This plate closes the underside of a small ducted drone and carries its video transmitter. Take the craft's centre as datum. Four M2 screws at (±27.6, 0) and (0, ±27.6) pass up through it into the frame. The transmitter stands above it on 7 mm spacers, with M2 holes on a 20 mm square. Its heat sink ends 2 mm above the plate and needs air. Four duct rings stand round it, centred at (±39.6, ±39.6), with an outside radius of 34.6 mm at the foot; the air leaving them must not be blocked. The craft lands on the screw heads under this plate, so a hard landing can put 28 N into the transmitter's four screws. Dust and grass are normal. We need 1,500 a year.

Between four round ducts, the free area is a four-pointed star. I start from a 59.2 mm square and cut a 36.5 mm radius about each duct's centre, which clears the rings by 1.9 mm. The points reach the frame screws, and the body takes the 20 mm square.

A 21 mm window, turned 45 degrees, opens the middle to the heat sink. It leaves a band 9 mm wide for each transmitter screw.

The plate is routed from 1.5 mm 7075-T6. In the hard landing each point carries 7 N. At the line of the transmitter's screws, 17.6 mm inward, that is 123 N mm on about 8.4 mm³, or 15 MPa. The bands are weaker. A diagonal cut through two opposite transmitter screws has two points on one side, 19.5 mm away, and one transmitter screw, 14.1 mm away: 2 × 7 × 19.5 − 7 × 14.1 = 174 N mm, or 87 N mm for each band. Its hole leaves 6.8 mm of width, or 2.55 mm³, so the stress there is 34 MPa. 7075-T6 yields at about 500 MPa. The outer corners are rounded to 2 mm.

CAD program (build123d, mm):

```python
"""Lower plate."""

import math
from build123d import *

WHEELBASE = 112
ARM = WHEELBASE / 2 / math.sqrt(2)
CORNERS = [(1, -1), (1, 1), (-1, 1), (-1, -1)]  # front left, rear left, rear right, front right
MOTORS = [(x * ARM, y * ARM) for x, y in CORNERS]
INNER_POST = 27.6
INNER_POSTS = [(0, -INNER_POST), (INNER_POST, 0), (0, INNER_POST), (-INNER_POST, 0)]
M2_CLEAR = 2.2
LOWER_T = 1.5
VIDEO_SQUARE = 20
VIDEO_SCREWS = [(x * VIDEO_SQUARE / 2, y * VIDEO_SQUARE / 2) for x, y in CORNERS]
LOWER_TIP, LOWER_SCALLOP, LOWER_WINDOW = 29.6, 36.5, 21

with BuildPart() as plate:
    with BuildSketch() as outline:
        Rectangle(2 * LOWER_TIP, 2 * LOWER_TIP)
        with Locations(MOTORS):
            Circle(LOWER_SCALLOP, mode=Mode.SUBTRACT)
        fillet(outline.vertices(), 2)
        RectangleRounded(LOWER_WINDOW, LOWER_WINDOW, 3, rotation=45, mode=Mode.SUBTRACT)
    extrude(amount=LOWER_T)
    with Locations(INNER_POSTS + VIDEO_SCREWS):
        Hole(M2_CLEAR / 2)

result = plate.part
```
